A CR2032 cell (20 x 3.2 mm) stands upright across the handle of a luggage scale; this part carries it in from below and closes the opening flush. Measure from the cell's centre. The handle is a trough 30.8 mm wide there, with 11 mm corners, and its bottom lies 12.3 mm below, falling by 0.1 mm per mm toward the handle's near end. The opening crosses it, 9.6 mm long and up to 3.3 mm above centre; the walls inside are 10.1 mm apart. Side walls 13.7 mm from the middle have latching ledges 8.3 mm up. The cross wall nearer that end has two rails, their inner faces 9.85 mm from the middle, reaching to 3.4 mm from the cell's middle plane and ending 3.2 mm below centre. Springs 5 mm wide press both cell faces from above with about 1 N. Removal needs no tool, but two actions at once. Moulds may have no slides. Make 300,000 yearly.

Two ears, one on each side of the handle, do the latching. Each carries a barb that reaches 0.6 mm over its ledge, with a ramp for going in and a square face for holding, so a pull alone does not free it. Both ears must be pinched while the carrier is drawn down. A gap of 0.6 mm above each ear takes a fingernail.

It is moulded in ABS, which bends far enough for the latch, in a tool that opens along the cell's axis. The ears are about 1.8 mm thick, and the web between them is only 21 mm wide, so they are free to flex.

The cell lies in a 20.3 mm seat against a lip and snaps behind three nubs that overlap it by 0.5 mm. The seat is open at the top over 10 mm, where the springs enter. Two fins on one face follow the rails, and a step on each stops against the rail's end.

The model, in CadQuery:

```python
"""Battery carrier. A drawer that holds the cell upright and latches in the shell. Both ears are pinched with about 6 N to free it, and it then draws out with about 1 N.

Heights count from the crown of the scale's cover, 20.8 above the cell's centre. x counts from the cell's middle plane, away from the rails."""

import cadquery as cq
from math import cos, radians, sin, sqrt, tan

WIDTH = 32
SHELL_W, BELLY_Z, BELLY_R, ARCH_R = 31.4, -30.5, 11, 500
WALL = 1.8
RIB = 1.1
DRAFT = 1
CORE_DRAFT = 0.6
PLAY = 0.2
BAY_X, BAY_L, BAY_TOP, EAR_R, EAR_GAP = -50.5, 9.6, -17.5, 2, 0.6  # the gap over each ear takes a fingernail
CELL_D, CELL_T, CELL_Z, CELL_PLAY = 20, 3.2, -20.8, 0.15  # CR2032 to IEC 60086
CRADLE_WALL, CRADLE_LIP, CRADLE_GAP = 1.2, 1.6, 10
WEB_W, WEB_HOLE_D, WEB_HOLE_Y, WEB_HOLE_Z = 21, 1.6, 8.5, -29
NUB_ANGLES, NUB_W, NUB_X, NUB_LAP = (0, 146, 214), 3, 2.3, 0.5
CATCH_Y, CATCH_BACK, CATCH_T, CATCH_Z, CATCH_TOP, BARB = 13.5, 2.6, 1.15, -12.5, -9.6, 0.85
RAIL_Z = -24
FIN_Y, FIN_T, FIN_Z, FIN_LEAD, FIN_FOOT = 9.7, 1.2, -15.2, 2, 0.7
CRADLE_R = CELL_D / 2 + CELL_PLAY


def across(x=0, z=0):
    """A workplane across the carrier, with y to the right and z up."""
    return cq.Workplane("YZ", origin=(x, 0, z))


def trough(x, width, bottom, radius, lean=DRAFT):
    """A U with leaning sides, as wide as given at the crown's height."""
    low, high = [width / 2 + z * tan(radians(lean)) for z in (bottom, 5)]
    setback = radius / tan(radians(90 + lean) / 2)  # from the sharp corner to the ends of its round
    flat = low - setback
    side_y, side_z = low + setback * sin(radians(lean)), bottom + setback * cos(radians(lean))
    return (
        across(x)
        .moveTo(-flat, bottom)
        .lineTo(flat, bottom)
        .tangentArcPoint((side_y, side_z), relative=False)
        .lineTo(high, 5)
        .lineTo(-high, 5)
        .lineTo(-side_y, side_z)
        .tangentArcPoint((-flat, bottom), relative=False)
        .close()
        .val()
    )


def belly_z(x):
    return BELLY_Z - ARCH_R + sqrt(ARCH_R**2 - x**2)


def carrier_section(x, inset=0):
    """The shell's section at x from the middle of the carrier."""
    return trough(x, SHELL_W + 0.1 - x / 50 - 2 * inset, belly_z(BAY_X + x) + inset, BELLY_R - inset)


def drafted(wire, reach, draft):
    """A prism along x on a wire, with sharp corners and sides that lean in by the draft."""
    tip = wire.offset2D(-abs(reach) * tan(radians(draft)), "intersection")[0]
    return cq.Workplane(obj=cq.Solid.makeLoft([wire, tip.moved(cq.Location((reach, 0, 0)))]))


def drafted_round(center, radius, reach, draft):
    """A round boss or core along x, with a side that leans in by the draft."""
    tip = radius - abs(reach) * tan(radians(draft))
    return cq.Workplane(
        obj=cq.Solid.makeCone(radius, tip, abs(reach), cq.Vector(*center), cq.Vector(reach / abs(reach), 0, 0))
    )


def round_cell(shape):
    """Copies of a shape, drawn under the cell's centre, at each nub of the cradle."""
    return [shape.rotate((0, 0, 0), (1, 0, 0), angle).translate((0, 0, CELL_Z)) for angle in NUB_ANGLES]


half, ear_top, outer = BAY_L / 2 - PLAY, BAY_TOP - EAR_GAP, CRADLE_R + CRADLE_WALL
wall, crest, back, root = CRADLE_R + 0.1, CELL_D / 2 - NUB_LAP, CATCH_Y - CATCH_T, ear_top - EAR_R

# the cell snaps in behind it, and is pushed out from the back
ramp = wall - crest
nub = (
    cq.Workplane("XZ")
    .polyline([
        (NUB_X - ramp - 0.1, -wall), (NUB_X - 0.1, -crest), (NUB_X, -crest), (NUB_X + ramp, -wall),
        (NUB_X + ramp, 0.15 - outer), (NUB_X - ramp - 0.1, 0.15 - outer),
    ])
    .close()
    .extrude(NUB_W / 2, both=True)
)

# in the lip, for the steel that forms a nub
window = drafted(
    across(NUB_X, CRADLE_LIP - wall).rect(NUB_W, 2 * CRADLE_LIP).val(), -CELL_T - 2 * RIB, -CORE_DRAFT
)

# a flat ramp to go in, and a square face to hold
section = (
    across()
    .polyline([
        (back, root), (CATCH_Y, root), (CATCH_Y, CATCH_Z + PLAY), (CATCH_Y + BARB, CATCH_Z + PLAY),
        (CATCH_Y + BARB, CATCH_Z + 3 * PLAY), (CATCH_Y - PLAY, CATCH_TOP), (back, CATCH_TOP),
    ])
    .close()
    .val()
)
# on the +x side they lead the way into the chute
catches = (
    drafted(section, half, CORE_DRAFT)
    .union(drafted(section, -CATCH_BACK, CORE_DRAFT))
    .mirror("XZ", union=True)
    .cut(cq.Workplane("XZ").moveTo(half, CATCH_TOP).polygon(4, 2 * 1.5).extrude(WIDTH, both=True))
)

carrier = cq.Workplane(obj=cq.Solid.makeLoft([carrier_section(-half), carrier_section(half)], True))
for way in (-1, 1):
    carrier = carrier.cut(drafted(carrier_section(0, WALL), way * BAY_L, -DRAFT))

# roots of the catches
roots = (
    across()
    .polyline([(back, BAY_TOP), (back, root), (CATCH_Y + BARB, root - 2), (CATCH_Y + BARB, BAY_TOP)])
    .close()
    .val()
)
for way in (-1, 1):
    carrier = carrier.union(drafted(roots, way * BAY_L / 2, CORE_DRAFT).mirror("XZ", union=True))

ears = (
    cq.Workplane()
    .box(2 * half, 2 * WIDTH, 20)
    .edges("|Y and >Z")
    .fillet(EAR_R)
    .translate((0, 0, ear_top - 10))
)
carrier = carrier.intersect(ears)

# cradle, on a web that leaves the ears free to bend
web = across(0, CELL_Z - outer / 2).rect(WEB_W, outer).val()
web_limit = across().add(carrier_section(0, WALL / 2)).toPending().extrude(BAY_L / 2, both=True)
for reach in (CELL_T / 2, -CELL_T / 2 - RIB):
    carrier = carrier.union(drafted(web, reach, DRAFT).intersect(web_limit))
    carrier = carrier.union(drafted_round((0, 0, CELL_Z), outer, reach, DRAFT))

# cored against sinks
for y in (-WEB_HOLE_Y, WEB_HOLE_Y):
    for way in (-1, 1):
        carrier = carrier.cut(
            drafted_round((0, y, WEB_HOLE_Z), WEB_HOLE_D / 2, way * (CELL_T / 2 + RIB), -DRAFT)
        )

carrier = carrier.cut(across(0, CELL_Z).circle(CELL_D / 2 - CRADLE_LIP).extrude(BAY_L / 2, both=True))
# the cell is laid in from +x, on a lip
carrier = carrier.cut(drafted_round((-CELL_T / 2, 0, CELL_Z), CRADLE_R, CELL_T, -DRAFT))
for shape in round_cell(window):
    carrier = carrier.cut(shape)
for shape in round_cell(nub):
    carrier = carrier.union(shape)
# open at the top for the contacts
carrier = carrier.cut(
    cq.Workplane(origin=(0, 0, CELL_Z)).box(BAY_L, CRADLE_GAP, CELL_D, centered=(True, True, False))
)

# fins, which find the shell's rails and stop on their ends
inner = FIN_Y - FIN_T
fin = (
    across(-CELL_T / 2 - RIB)
    .polyline([
        (inner, RAIL_Z - FIN_T), (FIN_Y + FIN_FOOT, RAIL_Z - FIN_T), (FIN_Y + FIN_FOOT, RAIL_Z), (FIN_Y, RAIL_Z),
        (FIN_Y, FIN_Z), (FIN_Y - FIN_LEAD, FIN_Z + FIN_LEAD), (FIN_Y - FIN_LEAD, FIN_Z), (inner, FIN_Z - FIN_T),
    ])
    .close()
    .val()
)
carrier = carrier.union(drafted(fin, -(half - CELL_T / 2 - RIB), DRAFT).mirror("XZ", union=True))
carrier = carrier.union(catches)

result = carrier
```
